- A cow pushes this lever with her muzzle to open the water valve of her drinking bowl.
- Datum: the hinge axis; x away from the wall, z up.
- Hinge: a fixed steel tube, Ø7 × 59.1 mm, between cheeks 59.2 mm apart, narrowing to 58 mm lower down.
- Valve stem: flat end Ø7.9 at x = 17, z = −27. It must move 3 mm toward the wall and needs 60 N; the muzzle may give only 20 N.
- Basin: floor at z = −141, flat for about 30 mm round its centre at x = 117. The floor must end the stroke.
- Lift stop at 12°: a rib on each cheek, rear face at x = 6, from z = −12 down, reaching in to 26.5 mm from the centre plane.
- Keep clear: valve nose Ø13 to x = 13, and round it a hood 24 mm wide to x = 7.
- Keep clear when pressed, too: the bowl's wall behind the paddle, at x = −8 down to z = −58.5, and the slope that runs from there at 55° down into the basin.
- Loads on the muzzle end: 150 N down, 100 N up.
- Wet, dirty, scrubbed with a brush; 20,000 a year.

Turning 60 N into 20 N needs a ratio of at least 3. The pad's middle lies 98 mm out and 115 mm down, so a square push has a 111 mm lever against the stem's 27 mm: 4.1, or 15 N.

The paddle is injection moulded in black polypropylene as a channel open to the back, which also makes room for the valve nose and hood. The face is 3.5 mm thick and the sides 4.5 mm. Three thin ribs at 11 mm pitch stiffen it and leave grooves of about 7 to 9 mm between them for a brush.

- **Pad:** round, about 72 mm across. Its lower edge reaches the floor after 6.4°, which is 3 mm at the stem.
- **Hubs:** a 7.3 mm bore runs freely on the tube; 58.5 mm overall leaves side play.
- **Anvil:** 12 mm wide and crowned at 15 mm radius, so it rolls on the stem's flat end instead of digging in with an edge.
- **Lugs:** 18 mm high, set 12° back so that they lie flat on the ribs when lifted.

CAD program (CadQuery, mm):

```python
"""Paddle. The origin lies on the wall, level with the underside of the basin; the hinge axis is at x = 85, z = 145."""

import math
import cadquery as cq

THICK_WALL = 4.5
DEEP_DRAFT = 0.6
HINGE_X = 85
HINGE_Z = 145
HUB_D = 12
HUB_HOLE = 7.3
PADDLE_WALL, PADDLE_EDGE_R, PADDLE_W, WAIST_W, HUB_W = 3.5, 2.5, 54, 48, 58.5
PADDLE_BACK, PADDLE_TOP = 79, 157
FACE = [(101, PADDLE_TOP), (118, 38), (230, 24)]  # corners of the face that the muzzle presses
FACE_RADII = (21, 62)
DISC_X, DISC_R, NECK_R = 183, 36, 25
BACK = [(81, 111), (93.5, 94), (101, 70), (126, 36), (165, 23), (230, 17)]  # corners of the side walls' rear edge
BACK_RADII = (3, 20, 80, 40, 80)
PADDLE_RIB, PADDLE_RIBS, PADDLE_RIB_PITCH = 1.8, 3, 11
LIFT = 12
STOP_X = 91
LUG_Z = 113
LUG_H = 18
LUG_T = 5
LUG_Y = 29
VALVE_Z = 118
HOUSING_X = 58
SEAT_Z = 24
SEAT_RING_T = 3
SQUEEZE = 0.3
STEM_L = 24.7
POPPET_L = 2
STEM_X = HOUSING_X + SEAT_Z + SQUEEZE - SEAT_RING_T - POPPET_L
ANVIL_X, ANVIL_Z, ANVIL_W, ANVIL_H, ANVIL_R = STEM_X + STEM_L + 0.1, VALVE_Z - 2, 12, 10, 15


def side_view(points, radii):
    corners = [cq.Vector(x, 0, z) for x, z in points]
    wire = cq.Wire.makePolygon(corners, close=True)
    for corner, radius in zip(corners, radii):
        if radius:
            vertex = min(wire.Vertices(), key=lambda v: (v.Center() - corner).Length)
            wire = wire.fillet2D(radius, [vertex])
    return wire


def across(view, amount=150):
    """A side view, drawn right through the product."""
    return cq.Workplane("XZ").add(view).toPending().extrude(amount, both=True)


def paddle_block(hollow=False):
    """All that lies under the paddle's face and within its outline, or the hollow inside its walls."""
    view = side_view([(0, PADDLE_TOP), *FACE, (FACE[-1][0], 0), (0, 0)], (0, *FACE_RADII, 0, 0, 0))

    # where the neck arcs touch the disc and the straight sides
    back = PADDLE_BACK - 10
    slope = math.atan2((PADDLE_W - WAIST_W) / 2, DISC_X - back)
    reach = DISC_R + NECK_R
    angle = math.pi / 2 - slope + math.acos((WAIST_W / 2 * math.cos(slope) + NECK_R) / reach)
    disc_x, disc_y = DISC_X + DISC_R * math.cos(angle), DISC_R * math.sin(angle)
    side_x = DISC_X + reach * math.cos(angle) - NECK_R * math.sin(slope)
    side_y = reach * math.sin(angle) - NECK_R * math.cos(slope)

    plan = (
        cq.Workplane("XY", origin=(0, 0, 10))
        .moveTo(back, -PADDLE_W / 2)
        .lineTo(side_x, -side_y)
        .tangentArcPoint((disc_x, -disc_y), relative=False)
        .threePointArc((DISC_X + DISC_R, 0), (disc_x, disc_y))
        .tangentArcPoint((side_x, side_y), relative=False)
        .lineTo(back, PADDLE_W / 2)
        .close()
    )
    if hollow:
        plan = plan.offset2D(-THICK_WALL)
        view = view.offset2D(-PADDLE_WALL)[0]
    return plan.extrude(PADDLE_TOP, taper=DEEP_DRAFT).intersect(across(view))


def behind_paddle():
    """All that lies behind and under the paddle's rear edge."""
    return across(side_view([(PADDLE_BACK, PADDLE_TOP + 5), *BACK, (BACK[-1][0], -20), (0, -20), (0, PADDLE_TOP + 5)], (0, *BACK_RADII, 0, 0, 0, 0)))


def paddle_ribs():
    """Ribs down the back, and above them the crowned anvil that presses the stem's flat end."""
    top, front = ANVIL_Z + ANVIL_H, ANVIL_X + ANVIL_H / 2
    height = HINGE_Z - BACK[-1][1]
    growth = 2 * height * math.tan(math.radians(DEEP_DRAFT))
    rib = (
        cq.Workplane("XY", origin=(ANVIL_X + 2 + DISC_X / 2, 0, BACK[-1][1]))
        .rect(DISC_X, PADDLE_RIB)
        .workplane(offset=height)
        .rect(DISC_X + growth, PADDLE_RIB + growth)
        .loft(ruled=True)
    )
    ribs = across(
        side_view([(ANVIL_X - 0.1, top), (ANVIL_X, ANVIL_Z), (front, ANVIL_Z - ANVIL_H), (front, top)], (0, ANVIL_R, 0, 0)),
        ANVIL_W / 2,
    )
    for i in range(PADDLE_RIBS):
        ribs = ribs.union(rib.translate((0, (i - (PADDLE_RIBS - 1) / 2) * PADDLE_RIB_PITCH, 0)))
    return ribs


def make_paddle():
    paddle = (
        paddle_block()
        .faces()
        .filter(lambda f: f.normalAt().z > 0.1)
        .edges("not |Y")
        .fillet(PADDLE_EDGE_R)
    )
    hinge = cq.Workplane("XZ", origin=(HINGE_X, 0, HINGE_Z))
    # the lugs lie flat on the stop ribs when the paddle is lifted
    lugs = (
        hinge.transformed(rotate=(0, 0, -LIFT))
        .center(STOP_X - HINGE_X - 0.1 - LUG_T / 2, LUG_Z - HINGE_Z + LUG_H / 2)
        .rect(LUG_T, LUG_H)
        .extrude(LUG_Y, both=True)
    )
    hub = cq.Workplane("XZ", origin=(HINGE_X, 0, HINGE_Z)).circle(HUB_D / 2).extrude(HUB_W / 2, both=True)
    bore = cq.Workplane("XZ", origin=(HINGE_X, 0, HINGE_Z)).circle(HUB_HOLE / 2).extrude(HUB_W / 2, both=True)
    return (
        paddle.union(lugs)
        .union(hub)
        .cut(bore)
        .cut(paddle_block(hollow=True).cut(paddle_ribs()))
        .cut(behind_paddle())
    )


result = make_paddle()
```
